The front of a clean bench's worktop has to be tied down to the legs, one tie at each side. Without it, people who lift the bench by the worktop's front edge to get over a door sill would pull the top off.

Datum: the leg's flat inner face and its top. A worktop beam with a flat underside 60 mm wide lies on the leg top and runs on past the inner face. It takes an M6 bolt from below, 20 mm in from that face. The beam's centreline is 25 mm behind the leg's front edge.

Lifting the front takes 380 N. With bolt rows 115 and 465 mm behind the edge, each front bolt pulls up with 380 x 465 / 350 / 2 = 252 N.

The user's knee room starts 230 mm from the leg. Two per bench makes 600 a year.

An upward pull of 252 N, 20 mm away from the face that must hold it, is a bending load, and it sets the thickness. The bracket is a plain angle of 3.04 mm DC01 steel, 40 mm wide, laser cut, bent once, welded to the leg and powder coated with it.

At the bend the lever is 18.5 mm, so the stress is 252 x 18.5 / (40 x 3.04² / 6) = 76 MPa, which soft steel bears. In 1.21 mm sheet it would be about 500 MPa, and the angle would fold open.

The upper leg lies level with the leg's top, so the beam rests flat on both. It runs 12 mm past the bolt's centre, enough to seat the whole of an 11 mm washer. A 7 mm hole gives the M6 bolt 0.5 mm of play all round. The other leg reaches 24 mm down the face for its welds.

The model, in OpenSCAD:

```openscad
// Bracket. The origin is on the bolt's axis, level with the leg's top; the leg's inner face is at x = reach.

$fn = 96;

PLATE_T = 3.04;
WIDTH = 1200;
LEG_W = 70;
KNEE = WIDTH / 2 - LEG_W;
STIFFENER_X = KNEE - 20;
CLEAR = [[3, 3.4], [4, 5], [6, 7]];

reach = KNEE - STIFFENER_X;

function arc(centre, r, from, to, steps = $fn / 4) =
    [for (i = [0:steps])
        let (a = from + (to - from) * i / steps)
        centre + r * [cos(a), sin(a)]];

// A strip folded at the corner [x, 0], from the foot at z = bottom to the end at x = end.
module folded(x, bottom, end, length, t) {
    bend = [x - 2 * t, -2 * t];
    rotate([90, 0, 0])
        linear_extrude(height = length, center = true)
            polygon(concat(
                [[x, bottom]],
                arc(bend, 2 * t, 0, 90),
                [[end, 0], [end, -t]],
                arc(bend, t, 90, 0),
                [[x - t, bottom]]
            ));
}

module pierce(places, d) {
    for (p = places)
        translate(p)
            cylinder(d = d, h = 8, center = true);
}

difference() {
    folded(reach, -24, -12, 40, PLATE_T);
    pierce([[0, 0, 0]], lookup(6, CLEAR));
}
```
